Four of these per aircraft, 1,200 a year, carry the rotors of a crop-spraying drone, two rotors to each. Measured inward from the outer face of the joint block at its tip, the member sits in a 50.35 mm bore from 0 to 50 mm there, and in another of the same size from 278.7 to 338.7 mm in the frame; each block has an M5 screw hole in its side, at 25 and 308.7 mm, and the outer block also has an 11 mm cable passage through top and bottom at 25 mm. The two rotors each lift up to 161 N at 405 mm beyond the outer face, two 10 mm motor leads and up to two thin aerial cables must pass along the inside, and everything works in rain and spray.

Bending is greatest where the member leaves the frame block: 2 × 161 N × 0.684 m = 220 N m. A 50 mm tube with a 1.5 mm wall has a section modulus of 2,690 mm³, so it sees 82 MPa, about a third of the yield of 6061-T6. The 47 mm bore passes the leads easily.

This is stock tube, sawn to 338 mm so that it ends within the blocks' faces, then drilled in a jig and anodised. The 0.35 mm of play in the bores is room for epoxy.

A 5.2 mm hole through one wall at each block takes the screw that fixes the tube's angle and backs up the bond. These holes are on the side, where lift causes little bending stress. The 11 mm cable holes have to be at top and bottom, but there the moment has dropped to 138 N m and the glued block surrounds them.

CAD program (FreeCAD, mm):

```python
"""Root tube. Z is up and X points outward, away from the frame.

The origin is 2 mm beyond the outer face of the joint block: what the brief places at 25 mm is at x = -27."""

from math import sqrt
import FreeCAD as App
import Part
from FreeCAD import Vector

MOTOR_SIDE = 400
ROOT_R = 255
FORK_R = MOTOR_SIDE * sqrt(2)  # where the axes of two arms cross
Y_BLOCK_LENGTH = 50
ROOT_D, ROOT_WALL, ROOT_LENGTH = 50, 1.5, 338
Y_BLOCK_END = -2
Y_BLOCK_X = Y_BLOCK_END - Y_BLOCK_LENGTH / 2
SEAT_D = 10  # M10 x 1 for aerials and masts

TUBE_PINS, TUBE_PIN_HOLE = (ROOT_R - FORK_R, Y_BLOCK_X), 5.2

start = Vector(Y_BLOCK_END - ROOT_LENGTH, 0, 0)
piece = Part.makeCylinder(ROOT_D / 2, ROOT_LENGTH, start, Vector(1, 0, 0))
piece = piece.cut(Part.makeCylinder(ROOT_D / 2 - ROOT_WALL, ROOT_LENGTH, start, Vector(1, 0, 0)))
for x in TUBE_PINS:
    piece = piece.cut(Part.makeCylinder(TUBE_PIN_HOLE / 2, ROOT_D, Vector(x, 0, 0), Vector(0, 1, 0)))
piece = piece.cut(Part.makeCylinder((SEAT_D + 1) / 2, 2 * ROOT_D, Vector(Y_BLOCK_X, 0, -ROOT_D)))

result = piece
Part.show(result)
```
